We need the stator sheet for a six-pole, three-phase servo motor: 6.45 N m continuous, 19 N m peak, 2000 rpm. Sheets are piled 60 mm high and joined into one stack; 360,000 sheets a year.

All sizes are from the shaft axis. The rotor is 78.8 mm across and needs at least 0.5 mm of air. Outside is an aluminium housing with a 128.0 mm bore, which can be warmed to 150 °C for assembly and runs at up to 100 °C; the stack must not turn in it. The winding has 18 coil sides, each 72 turns of 0.85 mm wire (47 mm² with enamel), laid in through the bore. Each lies in a 0.3 mm insulating liner behind a wedge 7.2 mm wide and 1 mm thick. At the top, a flattened sleeve with two 1.6 mm leads must pass between stack and housing.

The field in this iron goes through 100 cycles a second at full speed, so it is thin insulated electrical steel, 0.5 mm M400-50A. At this number a progressive die is the clear choice.

The outside is 128.2 mm, which gives 0.2 mm of shrink fit; about 0.08 mm is left at 100 °C. The bore is 80 mm, for 0.6 mm of air.

Eighteen slots run between parallel teeth 7 mm wide. Three teeth feed a pole and half their flux turns each way, so the back iron needs 3 × 7 / 2 = 10.5 mm; it has 11.1 mm behind the slots, but less beside the notches. Each slot reaches from 41 to 53 mm radius and leaves about 93 mm² inside its liner, half filled by the wire. The 2.5 mm mouth lets the wires in.

Five 7 mm notches in the edge take the weld seams. A larger one of 8 mm at the top passes the leads and shows which way the sheet goes. All six lie behind teeth, where the iron is deepest. Even so, only 8.5 mm is left between a weld notch and the nearest slot corners, and 8.0 mm at the larger notch, short of the 10.5 mm. The magnets send about 1.6 mWb through a pole; half of that through 8.0 × 60 mm is 1.7 T. M400-50A still carries this, and the necks are only a few millimetres long, so the notches can stay.

The part in build123d (millimetres):

```python
"""Lamination."""

from math import cos, radians, sin, tan
from build123d import *

STATOR_BORE = 128
SHEET_T = 0.5
SHRINK = 0.2
STACK_BORE = 80
SLOTS = 18
SLOT_ANGLE = 360 / SLOTS
TOOTH_W, SLOT_MOUTH, SLOT_TOP, SLOT_FLOOR, SLOT_CORNER = 7, 2.5, 41, 53, 1.5
NOTCH_D, NOTCH_ANGLES = 7, (30, 150, 210, 270, 330)
DUCT_D = 8


def polar(r, angle):
    return r * cos(radians(angle)), r * sin(radians(angle))


def slot_half_width(x, inset=0):
    half = radians(SLOT_ANGLE / 2)
    return x * tan(half) - (TOOTH_W / 2 + inset) / cos(half)


def slot_outline(top=SLOT_TOP, inset=0):
    """A slot between parallel teeth, along +x."""
    floor = SLOT_FLOOR - inset
    with BuildSketch() as slot:
        Polygon(*[(x, side * slot_half_width(x, inset)) for x, side in ((top, -1), (floor, -1), (floor, 1), (top, 1))], align=None)
        fillet(slot.vertices().group_by(Axis.X)[-1], SLOT_CORNER - inset)
    return slot.sketch


def slot_punch():
    with BuildSketch() as punch:
        add(slot_outline())
        with Locations((STACK_BORE / 2, 0)):
            Rectangle(2 * (SLOT_TOP - STACK_BORE / 2), SLOT_MOUTH)
    return punch.sketch


NOTCH_CENTRES = [polar(STATOR_BORE / 2, angle) for angle in NOTCH_ANGLES]

with BuildPart() as lamination:
    with BuildSketch():
        Circle((STATOR_BORE + SHRINK) / 2)
        Circle(STACK_BORE / 2, mode=Mode.SUBTRACT)
        with PolarLocations(0, SLOTS):
            add(slot_punch(), mode=Mode.SUBTRACT)
        # The weld seams lie in the small notches; the top one is the brake leads' duct, and clocks the stack.
        with Locations(*NOTCH_CENTRES):
            Circle(NOTCH_D / 2, mode=Mode.SUBTRACT)
        with Locations((0, STATOR_BORE / 2)):
            Circle(DUCT_D / 2, mode=Mode.SUBTRACT)
    extrude(amount=SHEET_T)

result = lamination.part
```
